- Keeps a wall away from one propeller of an 88 g racing quadcopter. The same part must fit all four arms; 24,000 a year, also sold as a spare.
- Datum: motor axis, at the underside of the arm; x outward along the arm.
- The arm is 2.5 mm thick and ends 13 mm out. The motor stands on top of it.
- Fixing: the motor's own four M2x5 button screws, from below, on a 9 mm circle at 45° to the arm. Heads are 3.5 mm across and 1.1 mm high. The screws must enter the motor by 1.5 mm, and each pulls 75 N.
- Propeller: 25 mm radius, blades between z = 15.5 and 19.
- Bump: 88 g at 1 m/s, straight inward, without touching a blade.
- Nothing beyond 43 mm from the axis. The ground is at z = -16.

A guard that gives is better than one that resists, so I mould it in polycarbonate, tough and springy. One mould serves all four arms because the part is symmetrical about the arm.

The rail is an arc of 109° at blade height, 33.3 to 35.7 mm from the axis, with 8.3 mm to the blade tips. Two struts at ±25° carry it. They run flat under the arm, then curve up past its end, about 3 mm wide and 3.4 mm deep. I estimate 4.5 N/mm for the pair, so the bump costs 4.4 mm of travel and 20 N, about 35 MPa at the foot. Gussets spread each strut into the rail.

The foot is 15 mm across and 2.8 mm thick. Under the screw heads it is only 1.0 mm, because 5 - 2.5 - 1.5 mm leaves no more. The heads press on it with 13 MPa and sit sunk. Pockets from below core out the rest. The struts narrow downward, so they leave the mould.

CAD program (CadQuery, mm):

```python
"""Guard. x points out along the arm."""

from math import acos, cos, degrees, radians, sin, sqrt, tan
import cadquery as cq

M2_CLEAR = 2.2
MOTOR_PCD = 9.0
FOOT_D, FOOT_T = 15.0, 2.8
FOOT_BORE, FOOT_SINK_D, FOOT_RECESS = 4.4, 3.9, 6.6
FOOT_SINK = 1.8  # the motor screws enter the motor 1.5 mm, and 2.5 mm if the guard is left off: 0.6 short of the coils
BOWL_X, BOWL_Z, BOWL_R = 14.0, 18.9, 19.5  # the struts and the rail's inner face follow this arc
STRUT_ANGLE, STRUT_W, STRUT_CROWN, STRUT_KEEL = 25.0, 3.0, 0.55, 2.85
ROOT_X, ROOT_W, ROOT_KEEL = 6.5, 4.8, 2.05  # under the arm the struts fan out into the foot
RAIL_ARC, RAIL_W, RAIL_FROM, RAIL_SHOULDER, RAIL_TO = 109.0, 2.2, 16.1, 18.3, 19.2
GUSSET_W, GUSSET_T, GUSSET_FROM, GUSSET_BLEND = 11.5, 1.7, 9.3, 4.0


def polar(radius, angle, across=0.0):
    """The point at a radius along a direction, and so far to the left of it."""
    c, s = cos(radians(angle)), sin(radians(angle))
    return radius * c - across * s, radius * s + across * c


def outline(plane, corners):
    """A closed outline on a workplane from its corners (x, y) or (x, y, radius)."""
    points, ends = [cq.Vector(*c[:2]) for c in corners], []
    for k, (p, corner) in enumerate(zip(points, corners)):
        a, b = (points[k - 1] - p).normalized(), (points[(k + 1) % len(points)] - p).normalized()
        radius, half = corner[2] if len(corner) > 2 else 0, acos(max(-1, min(1, a.dot(b)))) / 2
        ends.append((p + a * (radius / tan(half)), p + (a + b).normalized() * (radius / sin(half) - radius), p + b * (radius / tan(half))) if radius else (p,))
    wire = plane.moveTo(ends[0][0].x, ends[0][0].y)
    for here, after in zip(ends, ends[1:] + ends[:1]):
        if len(here) == 3:
            wire = wire.threePointArc((here[1].x, here[1].y), (here[2].x, here[2].y))
        wire = wire.lineTo(after[0].x, after[0].y)
    return wire.close()


def both_sides(half):
    """Corners of one side, followed by their mirror image about x = 0."""
    return half + [(-c[0], *c[1:]) for c in half[::-1] if c[0]]


MOTOR_HOLES = [polar(MOTOR_PCD / 2, 45 + 90 * k) for k in range(4)]


def bowl(out, z):
    """Distance from the motor's axis, at height z, of the guard's arc moved outward by out."""
    return BOWL_X + sqrt((BOWL_R + out) ** 2 - (BOWL_Z - z) ** 2), z


def strut_section(x, width, keel):
    floor = BOWL_Z - BOWL_R
    return outline(cq.Workplane("YZ", origin=(x, 0, 0)),
                   both_sides([(width / 2 - 0.2, floor - keel, 0.5), (width / 2, floor + STRUT_CROWN, 0.6)]))


def turned(body, angle):
    """The body turned about the motor's axis."""
    return body.rotate((0, 0, 0), (0, 0, 1), angle)


top, outer = RAIL_FROM + 1.4, bowl(RAIL_W, RAIL_FROM)[0]
gusset_front = outline(
    cq.Workplane("YZ"),
    both_sides([(STRUT_W / 2 - 0.5, GUSSET_FROM + 0.3), (STRUT_W / 2 + 0.1, RAIL_FROM - 4.3, GUSSET_BLEND), (GUSSET_W / 2 - 0.2, RAIL_FROM - 0.2, GUSSET_BLEND),
                (GUSSET_W / 2 + 4, RAIL_FROM + 0.2)]),
).extrude(2 * BOWL_R)
gusset = (
    cq.Workplane("XZ")
    .moveTo(*bowl(0, GUSSET_FROM))
    .threePointArc(bowl(0, GUSSET_FROM + 2), bowl(0, RAIL_FROM))
    .lineTo(*bowl(GUSSET_T, RAIL_FROM))
    .threePointArc(bowl(GUSSET_T, GUSSET_FROM + 2), bowl(GUSSET_T, GUSSET_FROM))
    .close()
    .revolve(360, (0, 0), (0, 1))
    .intersect(gusset_front)
)

knee = strut_section(BOWL_X, STRUT_W, STRUT_KEEL)
root = cq.Solid.makeLoft([strut_section(ROOT_X, ROOT_W, ROOT_KEEL).val(), knee.val()], True)
# the keel runs out under the rail
keel_limit = turned(cq.Workplane(obj=cq.Solid.makeCone(outer - 0.8, outer, RAIL_TO + 5, cq.Vector(0, 0, -5))), 180)
strut = (
    cq.Workplane(obj=root)
    .union(knee.revolve(degrees(acos((BOWL_Z - top) / BOWL_R)), (0, BOWL_Z), (-1, BOWL_Z)))
    .intersect(keel_limit)
)

rail = (
    cq.Workplane("XZ")
    .moveTo(*bowl(0, RAIL_FROM))
    .threePointArc(bowl(0, RAIL_FROM + 1), bowl(0, RAIL_SHOULDER))
    .threePointArc((bowl(RAIL_W / 2, RAIL_SHOULDER)[0], RAIL_TO), bowl(RAIL_W, RAIL_SHOULDER))
    .threePointArc(bowl(RAIL_W, RAIL_FROM + 1), bowl(RAIL_W, RAIL_FROM))
    .close()
    .revolve(RAIL_ARC, (0, 0), (0, 1))
)
guard = turned(rail, -RAIL_ARC / 2)
for hand in (1, -1):  # the rail's ends taper from below and are broken above
    end = (
        cq.Workplane("YZ")
        .polyline([(hand * y, z) for y, z in ((-6, RAIL_FROM - 0.2), (1, RAIL_FROM - 0.2), (1, RAIL_TO + 0.3), (-1.2, RAIL_TO + 0.3), (0.2, RAIL_SHOULDER + 0.1),
                                              (0.2, RAIL_SHOULDER - 0.4), (-0.6, RAIL_FROM + 1.2))])
        .close()
        .extrude(2 * BOWL_R)
    )
    guard = guard.cut(turned(end, hand * RAIL_ARC / 2))
for body in (gusset, strut):
    for angle in (STRUT_ANGLE, -STRUT_ANGLE):
        guard = guard.union(turned(body, angle))

guard = (
    guard
    .union(cq.Workplane("XY").circle(FOOT_D / 2).extrude(-FOOT_T))
    .cut(cq.Workplane("XY").circle(FOOT_BORE / 2).extrude(-FOOT_T))
    .cut(cq.Workplane("XY").pushPoints(MOTOR_HOLES).circle(M2_CLEAR / 2).extrude(-FOOT_T))
)
under = (0, 0, -FOOT_T)
guard = (
    guard
    .cut(cq.Workplane("XY", origin=under).pushPoints(MOTOR_HOLES).circle(FOOT_SINK_D / 2).extrude(FOOT_SINK))
    .cut(cq.Workplane("XY", origin=under).circle(FOOT_RECESS / 2).extrude(FOOT_SINK))
)
pocket = outline(cq.Workplane("XY", origin=under), [(4.3, 0, 0.4), (6.4, -1.5, 0.4), (6.4, 1.5, 0.4)]).extrude(FOOT_SINK)
for k in range(4):
    guard = guard.cut(turned(pocket, 90 * k))

result = guard
```
